A dry-type transformer of up to 1,000 kg is craned by four points on its two upper core clamps; design one such point, which must take shackles of 1/2 to 7/8 inch (pins up to 25.4 mm) and 4,900 N, since two points may end up carrying everything. Each clamp is a channel of 5 mm S235 steel, 115 mm high and 840 mm long, with its flat back towards the core and its flanges pointing away; measured from the middle of its length, the core and its insulation cover that back out to 336 mm, and from there to the end at 420 mm it is free. The enclosure's hood, which comes off before lifting, lies 155 mm above the clamp's top, the air inside is damp at times, and 1,200 are needed a year.

The pull is modest, so the shackle sets the sizes. A 28 mm hole passes the largest pin, 25.4 mm, with 2.6 mm to spare. The head is a 26 mm radius about the hole, which leaves 12 mm of steel beside and above it.

I use 12 mm S355 plate. Beside the hole the stress is 4,900 / ((52 - 28) x 12) = 17 MPa, which leaves a wide margin for jerks and slanting slings.

The lug reaches 95 mm down from its hole. Of that, 45 mm stands above the clamp, so that the shackle's eyes clear the top flange, and 50 mm laps the back of the web. The top 10 mm of that faces the clamp's rounded bend, which leaves 40 mm on the flat for fillet welds. Two 4 mm fillets of that length, one down each side, carry the pull at 4,900 / (2 x 40 x 2.8) = 22 MPa. At 52 mm wide it fits in the 84 mm of free back beyond the core's insulation. Its top is 71 mm above the clamp, well under the hood.

The outline is flat, so it is laser-cut with its hole and needs no tooling. It is tumbled, then primed with the clamp after welding.

The model, in FreeCAD:

```python
"""Lifting lug. About its hole, which stands clear above the clamp and takes a shackle of 1/2 to 7/8 in; lap-welded to the back of the web."""

import FreeCAD as App
import Part
from FreeCAD import Vector

THICK_PLATE = 12  # the lug's thickness
LIFT_D = 28
LIFT_LUG_W = 52
LIFT_LUG_L = 95

r = LIFT_LUG_W / 2
x = -THICK_PLATE

sides = Part.makePolygon([
    Vector(x, -r, 0),
    Vector(x, -r, -LIFT_LUG_L),
    Vector(x, r, -LIFT_LUG_L),
    Vector(x, r, 0),
])
top = Part.Arc(Vector(x, r, 0), Vector(x, 0, r), Vector(x, -r, 0)).toShape()
profile = Part.Face(Part.Wire(sides.Edges + [top]))
lug = profile.extrude(Vector(THICK_PLATE, 0, 0))

hole = Part.makeCylinder(LIFT_D / 2, THICK_PLATE + 2, Vector(x - 1, 0, 0), Vector(1, 0, 0))
lug = lug.cut(hole)

result = lug
Part.show(result)
```
